- Carries the pivot of a rocking castor beam under the chassis of an indoor robot.
- Datum: underside of the 4 mm chassis plate, z = 0, above the middle of the beam.
- The plate has two 6.6 mm holes at x = ±22. Screws come from above; once the beam is in place no spanner gets in below. At the +x leg a cut-out in the plate leaves 27 of the fork's 30 mm backed.
- Pivot axis: along x, at z = -43.
- Beam: 74 mm wide, 76 mm over its bush flanges, its top at z = -27. It rocks up to 4 degrees each way and must stay free when the pin is tight.
- Pin: bought shoulder screw, 10 mm across and 80 mm long, with M8 thread and lock nut.
- Load: about 320 N upward at the pin with full payload, double on thresholds. About 220 N of it comes from a link that pulls on the beam 43 mm from its middle, toward +x, the side of the pin's head.
- Two a robot; 3,000 a year.

A fork that straddles the beam holds the pin at both ends. I bend it from a 30 mm wide strip of 3 mm steel, with legs 77 mm apart inside, so the beam's bushes keep 1 mm of play in all.

The pin's 80 mm shoulder equals that gap plus one leg. One leg therefore has a 10.15 mm hole that the shoulder passes through, and the other an 8.1 mm hole for the thread. The nut draws the shoulder against the second leg and can't squeeze the fork onto the beam.

The load presses the fork up against the plate. The link pulls off the middle, so the +x leg takes 160 + 220 × 43 / 80 = 278 N and the other 42 N. If only the two screws bore, the +x leg would bend the top with 278 N on 18 mm. At the 8.7 mm hole the strip has 21.3 × 3² / 6 = 32 mm³, which gives 156 MPa, but 313 on a threshold, over the steel's 235. So the top needs the plate behind it. The plate bears from where the bend ends, 4.5 mm from the middle of the leg. Even if only the backed 27 mm count, with 27 × 3² / 6 = 40.5 mm³, a threshold's 556 N gives 62 MPa there. Those holes take clinch nuts, so the screws go in from above. The legs' lower corners are rounded to 10 mm.

CAD program (CadQuery, mm):

```python
"""Beam hanger. The pin's shoulder passes through one leg and is drawn against the other. Here z counts from the floor, so the chassis plate's underside lies at z = 100."""

import cadquery as cq

SHEET_T = 3
BOTTOM_Z = 100
BEAM_Z = 57
BEAM_PIN = (10, 80)
HANGER_W, HANGER_SCREW_X = 30, 22
CLINCH_SHANK = (8.7, 0.9)
SIDES = (-1, 1)

HANGER_IN = (BEAM_PIN[1] - SHEET_T) / 2


def bent_block(half, top, low, radius):
    """A block across the hanger's width, with its two upper bends rounded."""
    return (
        cq.Workplane("XY", origin=(0, 0, low))
        .box(2 * half, HANGER_W, top - low, centered=(True, True, False))
        .edges("|Y and >Z")
        .fillet(radius)
    )


def channel(half, top, low):
    """A channel with its flanges down, by its outside."""
    outside = bent_block(half, top, low, 2 * SHEET_T)
    return outside.cut(bent_block(half - SHEET_T, top - SHEET_T, low, SHEET_T))


half = HANGER_IN + SHEET_T
hanger = (
    channel(half, BOTTOM_Z, BEAM_Z - HANGER_W / 2)
    .edges("|X and <Z")
    .fillet(10)
)
hanger = hanger.cut(
    cq.Workplane("XY", origin=(0, 0, BOTTOM_Z))
    .pushPoints([(s * HANGER_SCREW_X, 0) for s in SIDES])
    .circle(CLINCH_SHANK[0] / 2)
    .extrude(5, both=True)
)
for side, diameter in ((1, BEAM_PIN[0] + 0.15), (-1, 8.1)):
    hanger = hanger.cut(
        cq.Workplane("YZ", origin=(side * half, 0, BEAM_Z))
        .circle(diameter / 2)
        .extrude(5, both=True)
    )

result = hanger
```
